In the middle of an underwater vehicle's bow guard, two horizontal rails span the opening between two 38 mm uprights that stand 510 mm apart, axis to axis. A short strut is wanted halfway along, so that stray steelwork can't enter and the rails brace each other.

- Both rails are 6061-T6 aluminium tube, 38 mm in diameter with a 3 mm wall, one 303 mm above the other, axis to axis.
- A camera looks out behind the opening, so the strut should hide little.
- It sees knocks, and salt water down to 3,000 m.
- One per vehicle, 20 a year.

A strut at mid-span halves the opening to about 217 mm clear on each side, and each rail's free length with it. A pole or beam slimmer than that can still enter; keeping those out too would take more struts, across the camera's view. Round tube, 38 × 3 mm in 6061-T6, matches the rails: it welds to them readily and blocks no more of the view than they do.

The blank is sawn 283 mm long. Both ends are coped to the rails' 38 mm diameter, so the strut sits close on them. At the front and back, where a full cope would run out to a feather edge, the sawn end stays square and leaves a groove up to 2.5 mm wide for the weld to fill. Since the two copes are parallel and alike, it fits either way up. Its tips reach 9 mm past the crown of each rail, so it must be slid on along the rails before the second upright is welded to them.

Welding shuts both ends, and at depth the trapped air would leave the full sea pressure on the wall. A 10 mm hole through both walls near each end, 38 mm from the rail's axis and clear of the weld, fills the strut on the way down and drains it on deck, but for some 13 mL that stays below the lower hole.

The part in build123d (millimetres):

```python
"""Cage post."""

import math
from build123d import *

AFT = (0, 1, 0)
AHEAD = (0, -1, 0)
ON_BASE = (Align.CENTER, Align.CENTER, Align.MIN)
BEAM = (75, 75, 6)
FLOOD_D = 10  # every tube floods and vents at both ends, or the sea would crush it
STEP_REACH = 310
NOSE_BEAM_Y = -STEP_REACH - BEAM[0] / 2
CAGE_D, CAGE_WALL, CAGE_BEND, COPE_BACK = 38, 3, 160, 10
CAGE_Y, CAGE_HALF, HOOP_XS = -548, 760, (-580, -255, 255, 580)
CAGE_RAIL_ZS = (2062, 2210, 2365)
STAY_END_Y = 115


def hole(at, way, d, depth):
    with Locations(Plane(at, z_dir=way)):
        Cylinder(d / 2, depth, align=ON_BASE, mode=Mode.SUBTRACT)


HOOP_REACH = NOSE_BEAM_Y - CAGE_Y
CAGE_SPANS = {
    "Cage front rail": HOOP_XS[3] - HOOP_XS[2], "Cage centre rail": 2 * HOOP_XS[2], "Cage side rail": math.hypot(CAGE_HALF - HOOP_XS[3], HOOP_REACH),
    "Cage post": CAGE_RAIL_ZS[2] - CAGE_RAIL_ZS[0], "Cage stay": STAY_END_Y - NOSE_BEAM_Y,
}


def cage_tube(corners, copes, floods):
    """Tube through corners (x, z), coped where it meets a tube that runs along y, with flood holes right through it along y."""
    with BuildPart() as tube:
        with BuildLine(Plane.XZ) as path:
            FilletPolyline(*corners, radius=CAGE_BEND) if len(corners) > 2 else Line(*corners)
        with BuildSketch(Plane((corners[0][0], 0, corners[0][1]))):
            Circle(CAGE_D / 2)
            Circle(CAGE_D / 2 - CAGE_WALL, mode=Mode.SUBTRACT)
        sweep(path=path.line)
        for x, z in copes:
            hole((x, -CAGE_D, z), AFT, CAGE_D, 2 * CAGE_D)
        for x, z in floods:
            hole((x, CAGE_D / 2, z), AHEAD, FLOOD_D, CAGE_D)
    return tube.part


name = "Cage post"

span = CAGE_SPANS[name]

result = cage_tube([(0, COPE_BACK), (0, span - COPE_BACK)], [(0, 0), (0, span)], [(0, CAGE_D), (0, span - CAGE_D)])
```
